A spraying drone carries its satellite antenna on a thin mast, clear of the motor leads. This part stands the mast on one of the arms.

- The arm is a level aluminium tube, 40 mm across, which must not be drilled.
- The mast is a 6 mm rod, upright over the tube. Its lower end is 26 mm above the tube's axis and its top at 106 mm.
- Rod, antenna and seat weigh about 60 g together; a hard landing doubles that.
- The foot must not rock or creep round the tube in rotor wash.
- It lives outdoors, in spray and sun, and is hosed down.
- 200 are needed a year, and a crew should be able to replace a broken one at the field.

With no hole allowed in the tube, the foot is tied on with two cable ties. It is a saddle 60 mm long that fits the tube's upper side, 3.5 mm thick at the crown and thinner toward its edges. Its back has the tube's own curve, so a tie lies flat on it. The ties sit 12 mm to one side of the mast and 36 mm to the other, with 6 mm of saddle beyond each tie's middle. Their 48 mm spacing resists rocking.

A tapered post, about 14 mm across at the saddle and 10 at the top, takes the rod in a socket 14 mm deep. The socket is 6.3 mm wide, which leaves 0.15 mm all round for glue.

For 200 a year I print it in PA12 powder. There is no mould to pay for, and the hollow saddle and post need no supports.

The model, in CadQuery:

```python
"""Mast foot."""

import cadquery as cq

TUBE_D = 40
MAST_D = 6
MAST_Z = (26, 106)
MAST_TIES = (-12, 36)
SADDLE_LIFT = 3.5

saddle = (
    cq.Workplane("YZ", origin=(MAST_TIES[0] - 6, 0, SADDLE_LIFT))
    .circle(TUBE_D / 2)
    .extrude(MAST_TIES[1] - MAST_TIES[0] + 12)
    .intersect(
        cq.Workplane("XY", origin=(0, 0, TUBE_D / 4))
        .box(200, TUBE_D, TUBE_D, centered=(True, True, False))
    )
)

socket = (
    cq.Workplane("XZ")
    .polyline([
        (0, TUBE_D / 2 - 2),
        ((MAST_D + 9) / 2, TUBE_D / 2 - 2),
        ((MAST_D + 4) / 2, MAST_Z[0] + 14),
        (0, MAST_Z[0] + 14),
    ])
    .close()
    .revolve(360, (0, 0, 0), (0, 1, 0))
)

tube = cq.Workplane("YZ").circle(TUBE_D / 2).extrude(100, both=True)
mast = (
    cq.Workplane("XY", origin=(0, 0, MAST_Z[0]))
    .circle((MAST_D + 0.3) / 2)
    .extrude(MAST_Z[1] - MAST_Z[0])
)

result = saddle.union(socket).cut(tube).cut(mast)
```
